This piece closes the underside of a fibre module's nose and forms the floor of its SC port. Measure from the cage stop (forward), centreline (right) and body underside (up).

- It enters from below into a pocket 11.3 wide from 0.8 to 12.2 forward, then 9.6 wide back to -1.05. The housing's upper half starts at 2.7 up.
- The port's floor is at 0.3 up.
- The optical axis is 1.0 right, 4.05 up. Cradle a 3.45 mm spigot behind the stop; clear a 5.6 mm flange from 0 to 1.7.
- A clip plate, 6.6 high about that axis, has its front face at 3.6. Move it back 0.2 on entry, against the gasket behind it, and hold half of 50 N.
- A 6.0 wide latch lever turns on 1.4 mm pins, reaching 4.5 each side, at 3.4 forward, -0.65 up. Its arm runs rearward and needs space to 1.8 up. Its tail runs forward and at rest stops against the floor's underside, at -0.3 up. It pushes rearward with 90 N.
- A sheet closes everything at -1.35.

We need 100,000 a year.

The piece has to be floor, half a cradle, clip stop and lever bearing at once, all reached from above or below. Zinc die casting gives that without machining. It is then tumbled and nickel plated.

The floor is 0.6 thick. Two rails under it, 1.6 wide, carry 1.5 mm notches for the pins, open below so that the lever drops in. Behind each notch 1.8 mm of rail takes 45 N: 45 / (1.8 x 1.6) = 16 MPa in shear. The notches cut up to 0.1, which would leave only 0.2 of floor, so a sill raises the floor there to 0.7.

At the rear a wall 1.05 thick cradles the spigot with 0.05 play. A tunnel 6.2 wide under it lets the lever's arm through.

The rib in front of the clip plate is 6.0 wide and 0.7 thick. Its sloped edge moves the plate back 0.2 as the support rises. The shoulders at 0.85 forward pass the latch's push to the housing.

The model, in OpenSCAD:

```openscad
// Optics support.

$fn = 96;
eps = 0.01;

AXIS_X = 1.0;
AXIS_Z = 4.05;
PORT_H = 7.5;
PORT_FLOOR = AXIS_Z - PORT_H / 2;
PLAY = 0.05;
DRAFT = 1.0;
NOSE_Z = -0.3;
SKIRT_Z = -1.35;
BAY_X = 5.65;
BAY_REAR = 1.6;
BAY_FRONT = 12.2;
CRADLE_X = 4.8;
CRADLE_Z = 2.7;
CRADLE_STEP = 0.8;
CRADLE_REAR = -1.05;
CRADLE_PLAY = 0.05;
RIB_Y = 3.6;
RIB_T = 0.7;
RIB_W = 6.0;
RIB_GAP = 5.1;
PIVOT_PLAY = 0.1;
ROCKER_Y = 3.4;
ROCKER_Z = -0.65;
PIN_D = 1.4;
RAIL_X = [3.1, 4.7];
SUPPORT_PLAY = 0.05;
SILL_Z = 0.7;
SUPPORT_END = BAY_FRONT - SUPPORT_PLAY;
TUNNEL_END = BAY_REAR + 2 * PLAY;
TUNNEL_Z = 1.8;
COLLAR_BORE = 3.5;
FLANGE_D = 5.6;
SPIGOT_D = COLLAR_BORE - PLAY;
SPIGOT_L = 5.2;
GASKET_SQUEEZE = 0.2;

half = BAY_X - 2 * SUPPORT_PLAY;
step = CRADLE_STEP + SUPPORT_PLAY;
cradle_half = CRADLE_X - SUPPORT_PLAY;

// A box by its six faces.
module block(x0, x1, y0, y1, z0, z1) {
    translate([x0, y0, z0]) cube([x1 - x0, y1 - y0, z1 - z0]);
}

// A profile drawn in y and z, extruded by w to each side along x.
module across(w) {
    rotate([90, 0, 90]) linear_extrude(2 * w, center = true) children();
}

// A round-topped notch for a pivot, open below.
module notch(y, z, d, w) {
    across(w) hull() {
        translate([y, z]) circle(d = d);
        translate([y, z - 2 * d]) circle(d = d);
    }
}

// The rib before the clip's plate, on the floor; its lead-in wedges the plate back against the gasket.
module clip_rib() {
    root = PORT_FLOOR;
    tip = AXIS_Z - RIB_GAP / 2;
    translate([AXIS_X, 0, 0]) across(RIB_W / 2)
        polygon([
            [RIB_Y, root],
            [RIB_Y, tip - 0.4],
            [RIB_Y + GASKET_SQUEEZE, tip],
            [RIB_Y + RIB_T, tip],
            [RIB_Y + RIB_T, root]
        ]);
}

// The space beside the cradle's narrow rear, widening upwards with the draft.
module cradle_corner(h) {
    hull()
        for (x = [cradle_half, half + 1], y = [CRADLE_REAR - 1, step])
            translate([x, y, 0]) cylinder(h = h + eps, r1 = 0, r2 = (h + eps) * tan(DRAFT));
    block(cradle_half, half + 1, CRADLE_REAR - 1, step, -eps, eps);
}

// The drafted cradle, stepped in at the rear, its front part sunk into the floor by eps.
module cradle() {
    h = CRADLE_Z - PORT_FLOOR;
    inset = h * tan(DRAFT);
    w = 2 * half;
    l = TUNNEL_END - CRADLE_REAR;
    translate([0, 0, PORT_FLOOR]) difference() {
        translate([0, (CRADLE_REAR + TUNNEL_END) / 2, 0]) hull() {
            linear_extrude(h, scale = [1 - 2 * inset / w, 1 - 2 * inset / l])
                square([w, l], center = true);
            translate([0, 0, -eps]) linear_extrude(eps) square([w, l], center = true);
        }
        for (m = [0, 1]) mirror([m, 0, 0]) cradle_corner(h);
        block(-half - 1, half + 1, CRADLE_REAR - 1, step, -1, 0);
    }
}

module rail() {
    difference() {
        block(RAIL_X[0], RAIL_X[1], step, SUPPORT_END, SKIRT_Z, NOSE_Z + eps);
        notch(ROCKER_Y, ROCKER_Z, PIN_D + PIVOT_PLAY, RAIL_X[1] + eps);
    }
}

module support() {
    difference() {
        block(-half, half, step, SUPPORT_END, NOSE_Z, PORT_FLOOR);
        notch(ROCKER_Y, ROCKER_Z, PIN_D + PIVOT_PLAY, RAIL_X[1]);
    }
    cradle();
    block(-half, half, BAY_REAR, RIB_Y + RIB_T, PORT_FLOOR - eps, SILL_Z);
    clip_rib();
    for (m = [0, 1]) mirror([m, 0, 0]) rail();
}

// seats for the stub holder's spigot and flange, and room for the rocker's arm
module spigot() {
    translate([AXIS_X, 0, AXIS_Z]) rotate([90, 0, 0])
        cylinder(h = SPIGOT_L, d = SPIGOT_D + CRADLE_PLAY, center = true);
}

module flange() {
    translate([AXIS_X, 0, AXIS_Z]) rotate([-90, 0, 0])
        cylinder(h = TUNNEL_END, d = FLANGE_D + CRADLE_PLAY);
}

module tunnel() {
    roof = ROCKER_Z + (PIN_D + PIVOT_PLAY) / 2;
    across(RAIL_X[0])
        polygon([
            [CRADLE_REAR - eps, NOSE_Z - eps],
            [ROCKER_Y, NOSE_Z - eps],
            [ROCKER_Y, roof],
            [TUNNEL_END, roof],
            [TUNNEL_END, TUNNEL_Z],
            [CRADLE_REAR - eps, TUNNEL_Z]
        ]);
}

difference() {
    support();
    spigot();
    flange();
    block(2 * AXIS_X - RAIL_X[0], RAIL_X[0], 0, TUNNEL_END, PORT_FLOOR, PORT_FLOOR + AXIS_Z);
    tunnel();
}
```
